Two plates of a cable chain turn on each other, and this pin stops them from sliding apart along the pivot axis. The plates carry the chain's pull themselves, through a hollow boss in a bore; none of it goes through the pin.

Heights are from the cable-side face, z = 0, outward. The hole in the boss is 7.2 mm at z 1.6 and widens to 7.3 mm at the boss's end, z 7.7. Below z 1.6 it opens into a 9 mm recess. The outer plate turns round the boss: its bore is 12.1 mm at the top, and a 15.3 mm seat starts at z 7.6. Its outer face is at z 9.3 and may rub on a tray, so nothing may stand above it. Nothing may reach below z 0 either, where cables run.

The pin is pressed in from outside by hand, without a tool, and must come out again for repairs. Expect 0 to 60 °C and oil mist. Make 2,100,000 a year.

With no pull to carry, the pin can be a plastic snap, moulded in many cavities.

The head is 15 mm across and overlaps the outer plate's bore by 1.4 mm all round. It rests on the boss at z 7.7, which leaves the plate 0.1 mm to turn freely. At 1.4 mm high it ends 0.2 mm below the rubbing face.

A 3 mm slot splits the 7 mm shank up to the head. Each leg ends in a barb 0.45 mm proud, which catches behind the step at z 1.6 with 0.2 mm of play. The tapered tip starts the pin in the hole and stops at z 0.1, clear of the cables.

On the way in each leg bends 0.35 mm over 6.3 mm. Its section is a segment of the round shank, about 2.1 mm thick, with its outer side 1.25 mm from the neutral axis; that is 3 × 1.25 × 0.35 / 6.3² = 3.3% strain. Acetal springs back from this; a glass-filled nylon could crack. Pinching the tip from inside frees the pin.

CAD program (CadQuery, mm):

```python
"""Pivot pin."""

import cadquery as cq

DRAFT = 1
CORNER_R = 0.6
PLAY = 0.2  # of the barbs below the step
BOSS_Z = 7.7
HEAD_D = 15
DIMPLE_D = 2.5
DIMPLE_DEPTH = 0.1
HEAD_H = 1.4
SHANK_D, SLOT_W = 7, 3
TIP_D, TIP_R = 5.8, 0.5
TIP_Z, BARB = 0.1, 0.45  # the tip ends just inside the plate
STEP_D, STEP_Z = 9, 1.6  # the recess in which the barbs catch
BARB_Z = STEP_Z - PLAY


def level(z):
    """A sketch plane at height z."""
    return cq.Workplane("XY", origin=(0, 0, z))


def pin_slot():
    """The slot that leaves the pin two springy legs."""
    return level(TIP_Z).rect(SLOT_W, STEP_D).extrude(BOSS_Z - TIP_Z, taper=DRAFT)


barb = (
    cq.Workplane(obj=cq.Solid.makeCone(TIP_D / 2, SHANK_D / 2, BARB_Z - TIP_Z))
    .faces("<Z")
    .edges()
    .fillet(TIP_R)
)
head = (
    level(BOSS_Z)
    .circle(HEAD_D / 2)
    .extrude(HEAD_H, taper=DRAFT)
    .faces(">Z")
    .edges()
    .fillet(CORNER_R)
    .cut(level(BOSS_Z + HEAD_H).circle(DIMPLE_D / 2).extrude(-DIMPLE_DEPTH))
)
shank = level(BARB_Z).circle(SHANK_D / 2).extrude(BOSS_Z - BARB_Z)
pin = (
    head.union(shank)
    .union(barb.translate((BARB, 0, TIP_Z)))
    .union(barb.translate((-BARB, 0, TIP_Z)))
    .cut(pin_slot())
)

result = pin
```
